On a fixed 30 mm pin, a swinging eye runs on a spherical roller bearing, and something must keep it off the flat wall that the pin is bolted to. The bearing's inner ring is 25 mm wide and about 40 mm across its face; the eye round it is 31 mm wide and centred on it, has an outer radius of 44 mm and a 55 mm hole on the wall's side, and may tilt by 2°. An M12 screw clamps pin, inner ring and this piece to the wall with about 36 kN, and 600 are needed a year.

The piece has to pass the clamping force from the inner ring to the wall and touch nothing that moves. A plain ring does that.

Its thickness follows from the eye. The eye stands 3 mm proud of the inner ring and, at 2° of tilt, its rim moves another 44 × sin 2° = 1.5 mm. A thickness of 6.5 mm leaves 3.5 mm at rest and 2 mm when tilted. More would only lengthen the pin's lever.

The outside is 38 mm, which stays on the inner ring's face and well inside the eye's 55 mm hole. The bore is 30.2 mm, so it slides on the pin. Within the broken edges about 350 mm² bear the load: 36,000 / 350 is some 100 MPa, easy for C45. It is turned from bar, with both faces parallel so that the clamped pin stays square.

The part in CadQuery (millimetres):

```python
"""Pin spacer."""

import cadquery as cq

PIN_D = 30
SPACER_T = 6.5

result = (
    cq.Workplane("XY")
    .circle(38 / 2)
    .circle((PIN_D + 0.2) / 2)
    .extrude(SPACER_T)
    .edges("%CIRCLE")
    .chamfer(0.3)
)
```
